- Closes a robot joint's gear toward its motor and carries the rotor's front bearing.
- Datum: the joint's axis and the ring gear's rear face; heights toward the motor.
- Ring gear: 135 mm outside. Twelve M6 screws on a 120 circle clamp cover and gear to a torque sensor.
- Bearing 30 x 42 x 7, rear face at height 12; its outer ring must slide.
- Shaft seal 30 x 37 x 4 between bearing and gear, fitted from the gear's side.
- Stator case: seats at height 10.5, centred by a 106 mm bore, held by six M4 screws on a 126 circle. Its inside leaves no room for screw heads above that seat.
- Housing bore: 141 mm. Touching it would bypass the sensor. A soft silicone paste, poured into the gap over 236 degrees, leads heat to the housing.
- Motor reaction 4.2 N m; grease on one side, windings on the other.
- 200 a year.

Three things must share one axis here: gear, bearing and stator. A turned disc of 6061-T6 gives all three their seats.

On the gear side a skirt 2 mm long fits over the ring gear at 135.02 mm. On the motor side a step of 105.98 mm, 1.5 high, centres the stator case. The bearing's seat is 42.01 mm, so the outer ring slides, and is 7 mm deep. The 37 mm seal bore behind it is 5 mm long and opens toward the gear.

The outside is 139 mm, which leaves 1 mm all round to the housing. Only the paste bridges it, and that is far too soft to carry torque, so the sensor sees practically all of it.

The M6 heads sit in 10.5 mm counterbores, 6.3 deep, just below the stator's seat; 4.2 mm of metal stays under them. The M4 threads lie midway between these screws, where the counterbores leave room.

CAD program (CadQuery, mm):

```python
"""Shoulder gear cover. z runs from the joint's output face toward the motor; the ring gear's rear face, the brief's height 0, lies at z = 61.6."""

import cadquery as cq

RING_PLAY = 0.01

r = 75  # barrel
wall = 4.5
bearing = (136, 106, 16, 54)  # crossed rollers: outside, inner ring, width, pilot
gear = (40, 160, 101.6, 135, 17, 28.6, 64, 32)  # strain wave set: size, ratio, pitch circle, outside, width, cup length, boss, bore
ring_screws = (6, 30, 12, 120)  # thread, length, count, circle
cover_t = 12
pilot_r = 53  # of the stator case on the gear cover
case_screws = (4, 12, 6, 126)
rotor_bearing = (30, 42, 7)  # bore, outside, width
seal = (37, 4)  # outside, width

CASE_STEP = 1.5
CLEARANCE = {3: 3.4, 4: 4.5, 5: 5.5, 6: 6.6, 8: 9, 10: 11}
CAP_HEAD = {3: (5.5, 2.5), 4: (7, 3), 5: (8.5, 4), 6: (10, 5), 8: (13, 6), 10: (16, 8)}  # ISO 4762: head, key

bore_r = r - wall
z_ring = bearing[2] + gear[5]
z_cover = z_ring + gear[4]
z_case = z_cover + cover_t
z_step = z_case - CASE_STEP
z_heads = z_step - ring_screws[0] - 0.3  # seats of the circular spline's screws
cover_r = bore_r - 1

seat, width = (rotor_bearing[1] + RING_PLAY) / 2, rotor_bearing[2]
seal_r, rim, m = seal[0] / 2, gear[3] / 2 + 0.01, ring_screws[0]
pilot = pilot_r - 0.01

profile = [
    (seal_r, z_cover + 0.3), (seal_r + 0.3, z_cover),
    (rim, z_cover),
    (rim, z_cover - 2 + 0.4), (rim + 0.4, z_cover - 2),
    (cover_r - 0.4, z_cover - 2), (cover_r, z_cover - 2 + 0.4),
    (cover_r, z_step),
    (pilot, z_step),
    (pilot, z_case - 0.4), (pilot - 0.4, z_case),
    (seat + 0.4, z_case), (seat, z_case - 0.4),
    (seat, z_case - width),
    (seal_r, z_case - width),
]
cover = cq.Workplane("XZ").polyline(profile).close().revolve(360, (0, 0), (0, 1))

step = cq.Workplane("XY", origin=(0, 0, z_step))
cover = (
    cover.copyWorkplane(step)
    .polarArray(ring_screws[3] / 2, 180 / ring_screws[2], 360, ring_screws[2])
    .cboreHole(CLEARANCE[m], CAP_HEAD[m][0] + 0.5, z_step - z_heads)
)
cover = (
    cover.copyWorkplane(step)
    .polarArray(case_screws[3] / 2, 180 / case_screws[2], 360, case_screws[2])
    .hole(case_screws[0])
)

result = cover
```
